- Three a year: the cover over a drone's battery bay, taken off at every pack change with one small hex key.
- Datum: stations in mm aft of the nose tip; Y from the body's axis toward the cover.
- It completes a round skin above the plane Y 30: radius 30.2 at station 60, 34.6 at 80, 38.7 at 105, 42 from 155. The opening ends at 221.
- Front: two M2.5 threads in the nose, X ±15.5, station 94, flush with Y 30.
- Rear: two 2 mm steel pins in the body at X ±22, Y 32.5. They stand 5 forward of station 221.
- Underneath: a power plug reaches Y 36.3 over X ±11, stations 206 to 225. A webbing loop reaches Y 34 at station 165.
- Air may pull it outward with 15 N at 50 m/s. Sun, dry weather.

Quick removal decides the fastening: the rear hooks under the two pins, and only the front is screwed. The cover slides 6 forward and lifts off. Its pin holes are 2.4 across and 6 deep, in solid blocks 10 long. Two screws and two pins share the 15 N.

The shape follows the skin and would need a mould in most other plastic processes. At three a year it is printed in ASA, standing on its rear end, so that its layers run round the body.

Behind station 100 it is hollowed to a 2 mm wall. The inside radius of 40 clears the plug, whose corner lies at radius 37.9. Ahead of that it stays solid. The screw heads sit in 5.4 mm recesses on a 1.6 floor. The front edge ends in a blunt rim 0.5 high instead of a feather edge.

The part in build123d (millimetres):

```python
"""Hatch."""

import functools
import math
from build123d import *

UP = (Align.CENTER, Align.CENTER, Align.MIN)
SIDES = (1, -1)
FIT = 0.2  # play a side where prints push together
CLEAR = {2: 2.4, 2.5: 2.9, 3: 3.4}  # clearance holes by thread
BODY_R = 42
WALL = 2
NOSE_END, BODY_END, TAIL_END = 105, 302, 372  # stations of the joints
NOSE_ROWS = [(7, 0), (11.2, 6), (15.8, 15), (21.6, 30), (26.3, 45), (30.2, 60), (34.6, 80), (38.7, NOSE_END), (41.2, 130), (BODY_R, 155)]
TAIL_ROWS = [(BODY_R, BODY_END), (41, 317), (37.8, 334), (32.6, 351), (28.2, 362), (23.3, TAIL_END)]
NOSE_SLOPE, TAIL_SLOPE = 0.8, -0.52  # of the skin at its two ends
SEAM_Y = 30
HATCH_EDGE = 0.5  # height of its blunt rim
HATCH_SCREW_X, HATCH_RECESS_D = 15.5, 5.4
HATCH_SCREW_Z, HATCH_FLOOR, HATCH_RIB = 94, 1.6, 7
HATCH_HOLLOW = 100
HATCH_END = 221
DOWEL_D = 2
DOWEL_OUT = 5
DOWEL_X, DOWEL_Y, DOWEL_BLOCK_X = 22, 32.5, 19.6


def level(y):
    """A plane at that height, whose sketch has X and the station as its axes. It faces away from the hatch."""
    return Plane.XZ.offset(-y)


def inset_rows(rows, inset):
    """The rows of a surface that lies so far under the skin."""
    near = [(rows[max(k - 1, 0)], rows[min(k + 1, len(rows) - 1)]) for k in range(len(rows))]
    slopes = [0 if r == BODY_R else (b[0] - a[0]) / (b[1] - a[1]) for (r, _), (a, b) in zip(rows, near)]
    return [(max(r - inset * math.hypot(1, slope), 1), z) for (r, z), slope in zip(rows, slopes)]


@functools.cache
def hull_outline(inset=0):
    nose, tail = inset_rows(NOSE_ROWS, inset), inset_rows(TAIL_ROWS, inset)
    with BuildLine() as outline:
        Spline(*nose, tangents=[Vector(NOSE_SLOPE, 1).normalized(), (0, 1)], tangent_scalars=(1, 1))
        Line(nose[-1], tail[0])
        Spline(*tail, tangents=[(0, 1), (TAIL_SLOPE, 1)])
        Polyline(tail[-1], (0, TAIL_END), (0, 0), nose[0])
    return outline.wire()


@functools.cache
def hull(inset=0):
    """The whole fuselage as one solid, or the room inside a wall of that thickness."""
    with BuildPart() as solid:
        with BuildSketch(Plane.XZ):
            make_face(hull_outline(inset).edges())
        revolve(axis=Axis.Z)
    return solid.part.rotate(Axis.Z, 260)


def turned(*points):
    """A solid of revolution about Z, from the corners of its half section."""
    with BuildPart() as solid:
        with BuildSketch(Plane.XZ):
            Polygon(*points, align=None)
        revolve(axis=Axis.Z)
    return solid.part


UPWARD = Rot(-90, 0, 0)
HATCH_INSERTS = [Pos(s * HATCH_SCREW_X, SEAM_Y, HATCH_SCREW_Z) * UPWARD for s in SIDES]

end = HATCH_END - FIT
with BuildPart() as room:
    add(hull(WALL))
    split(bisect_by=Plane((0, SEAM_Y, HATCH_HOLLOW), z_dir=(0, -1, 1)), keep=Keep.TOP)
    with BuildSketch(Plane.XY.offset(end - 2 * DOWEL_OUT)):  # blocks for the dowels
        with Locations((DOWEL_BLOCK_X, SEAM_Y - 1)):
            Rectangle(BODY_R / 2, BODY_R / 2, align=Align.MIN)
        mirror(about=Plane.YZ)
    extrude(amount=2 * DOWEL_OUT + 1, mode=Mode.SUBTRACT)
with BuildPart() as hatch:
    add(hull())
    split(bisect_by=Plane.XY.offset(end), keep=Keep.BOTTOM)
    split(bisect_by=level(SEAM_Y + HATCH_EDGE), keep=Keep.BOTTOM)
    extrude(hatch.faces().filter_by(Plane.XZ)[0], amount=HATCH_EDGE, dir=(0, -1, 0))
    add(room.part, mode=Mode.SUBTRACT)
    with Locations(*HATCH_INSERTS):
        Cylinder(CLEAR[2.5] / 2, 4 * HATCH_FLOOR, mode=Mode.SUBTRACT)
    with Locations(*[place * Pos(0, 0, HATCH_FLOOR) for place in HATCH_INSERTS]):
        Cylinder(HATCH_RECESS_D / 2, HATCH_RIB, align=UP, mode=Mode.SUBTRACT)
    with Locations(*[(s * DOWEL_X, DOWEL_Y, end) for s in SIDES]):
        radius = DOWEL_D / 2 + FIT
        add(turned((0, 0), (radius + FIT, 0), (radius, -FIT), (radius, -DOWEL_OUT - 1), (0, -DOWEL_OUT - 1)), mode=Mode.SUBTRACT)

result = hatch.part
```
